The heated chamber of a CO2 incubator is a tub of 1 mm stainless steel. Studs, tubes and sensor ports are welded to its back in an upper and a lower row. The thin wall needs stiffening along both rows.

Positions are from the middle of the row, seen from the front:
- M6 studs at x = -235 and 235 in both rows. Each carries about 75 N downwards, 52 mm behind the wall.
- Upper row: tubes of 10 mm at -205 and 6 mm at -150; ports of 20 mm at 30 and 130.
- Lower row: one 6 mm tube at -70.
- The wall is flat to 264 mm either side of the middle.
- A heater's edge lies 24 mm from the lower row's axis and 26 mm from the upper's.
- Everything is welded on and cycles to 180 °C.
- 3,000 a year.

Both rows can use the same piece. I put all five holes in it, and in the lower row four of them simply lie over unpierced wall. That gives one part number and no way to mix them up.

It is 304, like the chamber, so it welds to it and expands with it. At 2 mm it is twice as thick as the wall and by itself eight times as stiff in bending, which is what the studs' overhung load needs. The length of 510 mm reaches 20 mm past each stud and stays on the flat. The width of 40 mm leaves 4 mm to the nearer heater edge and about 10 mm of steel above and below the 20 mm ports.

The holes are 0.1 mm over the tubes and ports, so these locate themselves for welding. The studs need no holes; they are welded on its face. The blank is laser cut, with no bends.

The part in FreeCAD (millimetres):

```python
"""Rear strap. Stiffens the chamber's back where studs, tubes and ports are welded on"""

import FreeCAD as App
import Part
from FreeCAD import Vector

THIN = 1
ROOM_D = 575
RIM_Y = -4
BACK_Y = RIM_Y + ROOM_D + THIN
STUD_Y = BACK_Y + 2
STRAP_ZS = (290, 880)
REAR_STRAP = (510, 40)
TUBE_XS = (-150, -205, -70)
PORT_XS = (30, 130)
NOZZLE_AT, VENT_AT, STEAM_AT = (TUBE_XS[0], STRAP_ZS[1]), (TUBE_XS[1], STRAP_ZS[1]), (TUBE_XS[2], STRAP_ZS[0])
PORTS_AT = [(x, STRAP_ZS[1]) for x in PORT_XS]
TUBE_D = 6
VENT_D = 10
PORT_D = 20
TUBES_AT = [NOZZLE_AT, STEAM_AT]
PASSAGES = [(x, z, d) for ats, d in ((TUBES_AT, TUBE_D), ([VENT_AT], VENT_D), (PORTS_AT, PORT_D)) for x, z in ats]


def drill(shape, places, d, reach=5):
    return shape.cut([Part.makeCylinder(d / 2, 2 * reach, p - Vector(0, 0, reach)) for p in places])


length, width = REAR_STRAP
part = Part.makeBox(length, width, STUD_Y - BACK_Y, Vector(-length / 2, -width / 2, 0))
part = part.makeFillet(5, [e for e in part.Edges if e.BoundBox.ZLength > 1])
for x, _, d in PASSAGES:
    part = drill(part, [Vector(x, 0, 0)], d + 0.1)

result = part
Part.show(result)
```
